Once its coils are in place, a transformer's E-shaped laminated core needs a part that closes its open end and returns the flux from the centre leg to both outer legs. The three leg ends lie in one plane, y = 0, and are 26 mm high: the centre leg is 40 mm wide at x = 0, the outer legs 20 mm wide at x = ±50, and M4 bolts to the mounting rails pass at x = ±50, y = 10. The centre leg reaches 1.25 T at 50 Hz on high mains; the transformer works indoors at 0 to 45 °C, and 500 are built a year.

This is a straight bar, 120 x 20 x 26 mm, stacked from 0.5 mm M400-50A sheets that lie in the same plane as those of the E. Solid steel would carry the flux too, but would heat up from eddy currents. The bar is a stock EI 120 stamping, so it needs no tool of its own.

Half of the centre leg's flux goes each way, so a depth of 20 mm, half the leg's width, keeps the bar at 1.25 T. At 12 mm it would reach 1.25 x 20 / 12 = 2.1 T and saturate.

The length of 120 mm brings its ends flush with the outer legs, where a weld seam can cross the joint on the outside. The two 4.5 mm bolt holes lie over the middle of the outer legs. Their edges are 7.75 mm beyond the windows, so they don't narrow the stretch that carries the full half of the flux. Varnish follows after welding.

The part in OpenSCAD (millimetres):

```openscad
// I core. Here y = 0 runs through the bolt holes, along the bar's middle; the leg ends meet the bar at y = -10.

$fn = 96;

CLEAR_4 = 4.5;  // clearance hole
CORE_LEG = 40;
CORE_STACK = 26;
YOKE = CORE_LEG / 2;
WINDOW_W = CORE_LEG / 2;
CORE_W = 2 * (CORE_LEG + WINDOW_W);
BOLT_X = (CORE_W - YOKE) / 2;
eps = 0.01;

module core() {
    difference() {
        translate([-CORE_W / 2, -YOKE / 2, 0])
            cube([CORE_W, YOKE, CORE_STACK]);
        for (x = [-BOLT_X, BOLT_X])
            translate([x, 0, -eps])
                cylinder(d = CLEAR_4, h = CORE_STACK + 2 * eps);
    }
}

core();
```
